- Seals a servo's three-wire lead where it leaves the case, and stops it from chafing.
- Datum: the case joint, z 0; y outward from the case's centre.
- Seat: a notch open at the top in the bottom cover's end wall, 6.2 mm wide at its floor (z −2.2), widening 3° a side up to z 1.0. Wall from y 18.15 inside to 20.2 outside.
- Over the notch the case closes at z 0, and its 0.6 mm seal ring must run on without a break round the cover's lip, which is 1 mm high.
- A circuit board lies at z 1.0.
- Wires: three, 1.4 mm across, 1.8 mm pitch, at z −1.1.
- Spray, bilge water, some pull on the lead.
- 10,000 a year.

Water can pass round the grommet or along the wires, so both need squeeze. The body is moulded in NBR 0.2 mm larger than the notch at its sides and floor, and stands 0.2 mm above the joint, where the case presses it down. Each wire has its own 1.2 mm hole, 0.2 mm under its size; one slot for the ribbon would leak between the wires.

The top continues the cover's lip up to z 0.7, so the seal ring bears on it as on the rest of the lip and the board stays clear. The extra 0.2 mm is left out under the ring.

A flange on each side of the wall, 8.6 mm wide on the outside, keeps a pull on the lead from drawing the grommet through. Outside, a 1 mm tapered nose supports the wires where they bend.

The model, in CadQuery:

```python
"""Grommet. It fills the cover's notch and makes up its lip, so that the case seal runs on over it. Its origin lies in the case joint, at the case's centre"""

import math
import cadquery as cq

WIDTH, LENGTH = 20, 40.4
WALL, EDGE, COVE = 1.2, 0.3, 0.5
COVER_HEIGHT = 3.4
OUTPUT_Y = 10.2
ROOM, ROOM_CORNER = WIDTH / 2 - WALL, 2
LIP_HEIGHT, LIP_THICK, LIP_PLAY = 1, 0.8, 0.05
REBATE_WIDTH = 0.7
COVER_FLOOR, TRAY_END = WALL - COVER_HEIGHT, OUTPUT_Y + ROOM - LIP_PLAY - LIP_THICK  # inside the cover: below the lower seam, and along y
LEAD_IN = 0.3
GROMMET_WIDTH, GROMMET_FLANGE, GROMMET_LAP, GROMMET_NOSE = 6.2, 0.8, 0.6, 1
NOTCH_TAPER, GROMMET_SQUEEZE = 3, 0.2  # on all four sides
WIRE_HOLE, WIRE_PITCH = 1.2, 1.8  # the ribbon is split, and each wire is squeezed in a hole of its own


def tan(degrees):
    return math.tan(math.radians(degrees))


def room_outline(grow=0):
    """The sealed room: its corners are cut off to pass inside the case screws."""
    half = ROOM + grow
    return (
        cq.Sketch()
        .rect(2 * half, 2 * (OUTPUT_Y + half))
        .vertices()
        .chamfer(half * (1 - tan(22.5)))
        .reset()
        .vertices()
        .fillet(ROOM_CORNER + grow)
        .reset()
    )


def grommet_notch(grow=0):
    """Through the cover's end wall and lip, down to its floor."""
    floor = COVER_FLOOR - grow
    foot, head = (GROMMET_WIDTH / 2 + grow + (height - floor) * tan(NOTCH_TAPER) for height in (floor, LIP_HEIGHT))
    return (
        cq.Workplane("XZ", origin=(0, TRAY_END - GROMMET_FLANGE, 0))
        .polyline([(-foot, floor), (foot, floor), (head, LIP_HEIGHT), (-head, LIP_HEIGHT)])
        .close()
        .extrude(TRAY_END - GROMMET_FLANGE - LENGTH / 2 - WALL)
    )


def cover_tray():
    """The room inside the cover's lip, with a radius round its floor."""
    return (
        cq.Workplane("XY", origin=(0, 0, LIP_HEIGHT))
        .placeSketch(room_outline(-LIP_PLAY - LIP_THICK))
        .extrude(COVER_FLOOR - LIP_HEIGHT, taper=1)
        .faces("<Z")
        .edges()
        .fillet(COVE)
    )


outside, middle = LENGTH / 2, COVER_FLOOR / 2
flange_width = GROMMET_WIDTH + 4 * GROMMET_LAP

inner_flange = (
    cq.Workplane("XY", origin=(0, TRAY_END - GROMMET_FLANGE, LIP_HEIGHT - LEAD_IN - COVER_HEIGHT))
    .box(flange_width, WALL, COVER_HEIGHT, centered=(True, False, False))
    .intersect(cover_tray())
)
outer_flange = (
    cq.Workplane("XY", origin=(0, outside, COVER_FLOOR - GROMMET_LAP))
    .box(flange_width, GROMMET_FLANGE, GROMMET_SQUEEZE - COVER_FLOOR + GROMMET_LAP, centered=(True, False, False))
    .edges("|Y")
    .fillet(EDGE)
)
nose = (
    cq.Workplane("XZ", origin=(0, outside + GROMMET_FLANGE, middle))
    .slot2D(2 * WIRE_PITCH + WIRE_HOLE + 2 * GROMMET_LAP, WIRE_HOLE + 2 * GROMMET_LAP)
    .extrude(-GROMMET_NOSE, taper=NOTCH_TAPER)
)
wires = (
    cq.Workplane("XZ", origin=(0, outside, middle))
    .rarray(WIRE_PITCH, 1, 3, 1)
    .circle(WIRE_HOLE / 2)
    .extrude(5, both=True)
)

grommet = (
    cq.Workplane("XY", origin=(0, 0, GROMMET_SQUEEZE))
    .rect(WIDTH, LENGTH)
    .extrude(-COVER_HEIGHT)
    .cut(cq.Workplane("XY").placeSketch(room_outline(REBATE_WIDTH)).extrude(GROMMET_SQUEEZE))
    .union(cq.Workplane("XY").placeSketch(room_outline(-LIP_PLAY)).extrude(LIP_HEIGHT - LEAD_IN))
    .intersect(grommet_notch(GROMMET_SQUEEZE))
    .union(inner_flange)
    .union(outer_flange)
    .union(nose)
    .cut(wires)
)

result = grommet
```
